- What it does: gives the sitter's forearm a smooth, broad rest on top of a steel rail, at either side of a reclining chair.
- Rail: 20 mm tube; its axis is the datum. It ends 11 mm past an 8 mm pin at each end. The pins are 575 mm apart and also hold the armrest.
- Front pin: a spacer's face lies 27 mm inboard of the axis.
- Rear pin: a 16 mm spacer comes in to 13 mm from the axis on the inboard side. A bolt head of 14.4 mm sits 13.5 mm out on the other side and should not stand proud.
- A slider runs on the rail between 48 and 268 mm from the front pin. It reaches 13.8 mm above the axis and as far to each side; below the axis it is wider, so keep that space free. Two 4 mm pins across the rail, at 46 and 270 mm from the front pin, end its travel; they stand out 5 mm from the rail on each side.
- Load: about 200 N from a hand or elbow. The rail carries the chair's own forces.
- Sun and rain; 200,000 a year, half for each side.

With the rail taking the chair's forces, this is a cover that must feel solid under a hand. At 200,000 a year it is injection moulded in black polypropylene. It is symmetrical about the rail, so one mould serves both sides.

The shell is 52 mm wide with 3 mm walls. Its top rises to 28 mm over the rail's axis where the slider passes, and its sides stop at the axis there. Five ribs, 2 mm thick, rest on the rail. The first two stand at 35 and 278 mm, just outside the slider's travel. The 241 mm between them is the softest stretch, to be tried on samples.

The front is a round nose, 38 mm in diameter and 53 mm wide, cored from below to keep the walls even. At the rear, a recess in each side takes the spacer or the bolt's head, whichever falls there. Pin holes are 8.4 mm. The core forms the underside, and side slides form recesses and holes.

The model, in CadQuery:

```python
"""Armrest."""

from math import cos, radians, sin, tan
import cadquery as cq

TIP = 11
PIVOT_HOLE = 8.4
PLAY = 0.3
RAIL = 20
FLOOR_BAR_Z = 15
FRONT_FOOT_Y = -326
FRONT_ANGLE, HINGE_AT = 62, 582  # from the floor bar
REAR_ANGLE = -47
BLOCK_AT = 258
SEAT_ANGLE = -21.5
KNEE_AT = -474
HIP_AT = 113
BACK_ANGLE = 72
ELBOW_AT = 166
REST_ANGLE = 55.5
NOSE_AT = 147
FORK_REACH = 25
KNEE_REACH = 30
HIP_REACH = 34
BLOCK_REACH = 28
WALL, DRAFT = 3, 1
ARM_HALF = 26
ARM_LEDGE = 1.2
NOSE_R = 19
NOSE_HALF = 26.5
ARM_HEIGHTS = [(0, 15), (70, 23), (150, 28), (230, 26), (320, 19.5), (410, 16), (500, 16.5), (594, 19)]  # top over the rail's axis
ARM_RIBS, RIB = (35, 278, 350, 430, 500), 2
NICHE, NICHE_X, RAIL_ROOM = 15, 13, 10.6
SIDES = (-1, 1)  # 1 is the sitter's left


def way(angle):
    return cq.Vector(0, cos(radians(angle)), sin(radians(angle)))


def step(point, angle, along, across=0):
    return point + way(angle) * along + way(angle + 90) * across


FRONT_FOOT = cq.Vector(0, FRONT_FOOT_Y, FLOOR_BAR_Z)
HINGE = step(FRONT_FOOT, FRONT_ANGLE, HINGE_AT)
FORK = step(HINGE, REAR_ANGLE, 0, FORK_REACH)
BLOCK = step(FORK, REAR_ANGLE, BLOCK_AT)
SEAT_PIVOT = step(BLOCK, REAR_ANGLE, 0, BLOCK_REACH)
KNEE, HIP = step(SEAT_PIVOT, SEAT_ANGLE, KNEE_AT), step(SEAT_PIVOT, SEAT_ANGLE, HIP_AT, HIP_REACH)
ELBOW = step(HIP, BACK_ANGLE, ELBOW_AT)
REST = step(KNEE, REST_ANGLE, 0, KNEE_REACH)
NOSE = step(REST, REST_ANGLE, NOSE_AT)
ARM_LENGTH = (ELBOW - NOSE).Length


def bore(y, d, length):
    """A cylinder across the armrest, centred on its middle plane."""
    return cq.Workplane("YZ", origin=(0, y, 0)).circle(d / 2).extrude(length / 2, both=True)


def drafted(plane, width, height, depth, draft, r=0):
    """A drafted block centred on a workplane's origin; it has its sizes on the workplane."""
    inset = abs(depth) * tan(radians(draft))
    near = cq.Sketch().rect(width, height)
    far = cq.Sketch().rect(width - 2 * inset, height - 2 * inset)
    if r:
        near = near.vertices().fillet(r)
        far = far.vertices().fillet(r - inset)
    return plane.placeSketch(near, far.moved(cq.Location((0, 0, depth)))).loft(ruled=True)


def pad(x, y, z, draft=DRAFT, r=0):
    """A drafted block between two values each of x, y and z; it has its sizes at the first z."""
    plane = cq.Workplane("XY", origin=(sum(x) / 2, sum(y) / 2, z[0]))
    return drafted(plane, x[1] - x[0], y[1] - y[0], z[1] - z[0], draft, r)


def span(half):
    return -half, half


def arm_section(y, high, wall):
    half, top = ARM_HALF - wall, high - wall
    lean = tan(radians(2 * DRAFT))
    low, shoulder = cq.Vector(half + 5 * lean, -5), cq.Vector(half - (top - 7) * lean, top - 7)
    ledge, edge = shoulder - cq.Vector(ARM_LEDGE, 0), cq.Vector(ARM_HALF - 7.5, top - 1.6)
    bend = cq.Edge.makeTangentArc(ledge, shoulder - low, edge).positionAt(0.5)
    return (
        cq.Workplane("XZ", origin=(0, y, 0))
        .moveTo(low.x, low.y)
        .lineTo(shoulder.x, shoulder.y)
        .lineTo(ledge.x, ledge.y)
        .threePointArc((bend.x, bend.y), (edge.x, edge.y))
        .threePointArc((0, top), (-edge.x, edge.y))
        .threePointArc((-bend.x, bend.y), (-ledge.x, ledge.y))
        .lineTo(-shoulder.x, shoulder.y)
        .lineTo(-low.x, low.y)
        .close()
        .val()
    )


def arm_body(wall):
    return cq.Workplane(obj=cq.Solid.makeLoft([arm_section(y, high, wall) for y, high in ARM_HEIGHTS]))


def arm_niche(side):
    """The recess at the armrest's rear end for the bolt's head or the spacer."""
    plane = cq.Workplane("YZ", origin=(side * NICHE_X, ARM_LENGTH, 0))
    return drafted(plane, 2 * NICHE - 2, 2 * NICHE - 4, side * 40, -DRAFT, 3)


def rail_room(y, top):
    return pad(span(RAIL_ROOM + 0.2), y, (-25, top), DRAFT / 2)


def make_armrest():
    """A shell whose ribs rest on the rail."""
    tail = ARM_LENGTH - NICHE - 2

    hollow = arm_body(WALL).intersect(pad(span(40), (NOSE_R, tail), (-6, 40)))
    for y in ARM_RIBS:
        hollow = hollow.cut(pad(span(40), (y, y + RIB), (0, 40), -DRAFT / 2))
    rail = cq.Workplane("XZ", origin=(0, NOSE_R, 0)).circle((RAIL + PLAY) / 2).extrude(NOSE_R - tail)
    hollow = hollow.union(rail)

    # cored from below
    profile = (
        cq.Sketch()
        .circle(NOSE_R - WALL)
        .push([(0, -NOSE_R / 2)])
        .rect(2 * NOSE_R, NOSE_R)
        .reset()
        .polygon([(0, 0), (NOSE_R, 0), (NOSE_R, 12.5), (0, 11), (0, 0)])
        .clean()
    )
    cells = cq.Workplane("XY")
    for x in (-NOSE_HALF + WALL, -13), span(RAIL_ROOM), (13, NOSE_HALF - WALL):
        cells = cells.add(pad(x, span(NOSE_R - 3.4), (-NOSE_R, NOSE_R), DRAFT / 2))
    nose_room = cq.Workplane("YZ").placeSketch(profile).extrude(NOSE_HALF, both=True).intersect(cells.combine())

    arm = (
        arm_body(0)
        .intersect(pad(span(40), (0, ARM_LENGTH + NICHE + 2), (0, 40), 2 * DRAFT))
        .union(bore(0, 2 * NOSE_R, 2 * NOSE_HALF))
        .union(pad(span(ARM_HALF - 0.5), (tail, ARM_LENGTH + NICHE + 2), (0, -NICHE - 1), 2 * DRAFT, 2))
        .cut(hollow)
        .cut(nose_room)
        .cut(rail_room((0, NOSE_R + 4), 13))
        .cut(rail_room((tail - 4, ARM_LENGTH + TIP + 3), 15.5))
    )
    for side in SIDES:
        arm = arm.cut(arm_niche(side))
    for y in (0, ARM_LENGTH):
        arm = arm.cut(bore(y, PIVOT_HOLE, 80))
    return arm


result = make_armrest()
```
